- Little finger of a bionic hand: this link bends the end joint as the middle joint bends.
- Datum: middle joint, finger straight; y to the back of the hand, z to the fingertip.
- Cross pin: 2 mm, 12 mm long, at y 2.2, z 4. It turns freely in the first segment, and nothing there keeps it from sliding out sideways.
- Tip's pin: 2 mm, fixed in the tip, at y −6.4, z 23. The tip turns about y 0, z 21.
- Obstacle: the middle joint's 2 mm pin, at the datum. At full bend, 88°, the cross pin stands at y 4.1, z −2.1 as seen from the middle segment, and the tip's pin at y −5.1, z 16.7.
- Slot: 2.2 mm wide.
- Pull: 50 N at most.
- 120 a year; dry rooms.

Nothing holds the cross pin sideways, so the link has to. Its first eye is reamed to 1.98 mm and pressed on the pin, with a small lead-in; the link's place in the slot then keeps the pin centred. The second eye, 2.03 mm, runs on the tip's pin, 20.9 mm away.

It is a 3.8 mm strap of 1.9 mm hard stainless sheet, laser-cut. At 50 N the section beside an eye sees only 50 / 3.4 = 15 MPa.

The shape comes from the middle joint's pin. At full bend the line between the eyes passes 2.75 mm from that pin's centre. A straight strap takes 1.9 mm of this and the pin 1 mm, so they would collide by about 0.15 mm. One bend, 4.5 mm from the first eye, sets the strap about 1 mm aside and clears the pin.

CAD program (build123d, mm):

```python
"""Short tip link. Its origin is the centre of the first eye, not the middle joint; z runs to the second eye, and x through the sheet."""

import math
from collections import namedtuple
from build123d import *

Bore = namedtuple("Bore", "at way d depth kind sink", defaults=("drill", 0))
PITCH = {1.6: 0.35, 2: 0.4, 2.5: 0.45, 3: 0.5, 8: 1}
PX = (1, 0, 0)
NX = (-1, 0, 0)
CUT = Mode.SUBTRACT
PIN_TIGHT = 1.98
PIN_RUN = 2.03
LEAD_IN = 0.3  # chamfer where the pressed pin goes in
SHEET = 1.9
LINK_W = 3.8
Size = namedtuple("Size", "first middle tip")
SIZES = {"": Size(44, 25, 28), "long": Size(46, 27, 28), "short": Size(39, 21, 24.5)}
CROSS = (2.2, 4)
TIP_EYE = (-6.4, 2)
TIP_LINK_KNEES = ((4.5, 1.2),)


def outline(points):
    """A sketch through (u, v) or (u, v, corner radius)."""
    with BuildSketch() as sketch:
        with BuildLine():
            Polyline(*[p[:2] for p in points], close=True)
        make_face()
        for u, v, radius in (p for p in points if p[2:] and p[2]):
            fillet(sketch.vertices().sort_by_distance((u, v, 0))[0], radius)
    return sketch.sketch


def across(sketch, x0, x1, mode=Mode.ADD):
    """Extrudes a (y, z) sketch from x0 to x1."""
    extrude(Plane.YZ.offset(x0) * sketch, x1 - x0, dir=PX, mode=mode)


def pilot(bore):
    """Diameter and depth to which a hole is drilled."""
    return (bore.d - PITCH[bore.d], bore.depth + 2 * PITCH[bore.d]) if bore.kind == "tap" else (bore.d, bore.depth)


def holes(bores):
    for bore in bores:
        d, depth = pilot(bore)
        mouth = [(bore.sink / 2, 0), (bore.d / 2, (bore.sink - bore.d) / 2)] if bore.sink else [(bore.d / 2, 0)]
        core = [(d / 2, bore.depth), (d / 2, depth)] if bore.kind == "tap" else []
        point = 0 if bore.kind == "flat" else d / 2 / math.tan(math.radians(70))
        at = Plane(bore.at, z_dir=bore.way)
        revolve(at * (Plane.XZ * outline([(0, 0), *mouth, (bore.d / 2, bore.depth), *core, (0, depth + point)])), Axis(bore.at, bore.way), mode=CUT)


def slot_sketch(a, b, width):
    with BuildSketch() as sketch:
        SlotCenterPoint(((a[0] + b[0]) / 2, (a[1] + b[1]) / 2), b, width)
    return sketch.sketch


def turn(point, angle):
    c, s = math.cos(math.radians(angle)), math.sin(math.radians(angle))
    return point[0] * c - point[1] * s, point[0] * s + point[1] * c


def span(anchor, length, eye, bend=0, follow=0):
    """Length of a link from an anchor at one joint to an eye at the next."""
    a, e = turn(anchor, -bend), turn(eye, follow)
    return math.dist(a, (e[0], e[1] + length))


def link_sketch(length, knees=(), width=LINK_W):
    """A strap of even width from (0, 0) to (0, length), bent aside at its knees."""
    if not knees:
        return slot_sketch((0, 0), (0, length), width)
    with BuildSketch() as sketch:
        with BuildLine():
            FilletPolyline((0, 0), *[(aside, along % length) for along, aside in knees], (0, length), radius=12)
            offset(amount=width / 2)
        make_face()
    return sketch.sketch


def link_bores(length, first=PIN_RUN, second=PIN_RUN):
    """A running eye keeps its whole width, and the pin's own chamfer leads it in."""
    return [Bore((SHEET / 2, 0, z), NX, d, SHEET, "ream", round(d + 2 * LEAD_IN, 1) * (d != PIN_RUN)) for z, d in ((0, first), (length, second))]


def strap(sketch, bores):
    with BuildPart() as part:
        across(sketch, -SHEET / 2, SHEET / 2)
        holes(bores)
    return part.part


def tip_link(size):
    """Outline and holes of the link from the first segment to the tip."""
    length = span(CROSS, SIZES[size].middle, TIP_EYE)
    return link_sketch(length, TIP_LINK_KNEES), link_bores(length, first=PIN_TIGHT)


result = strap(*tip_link('short'))
```
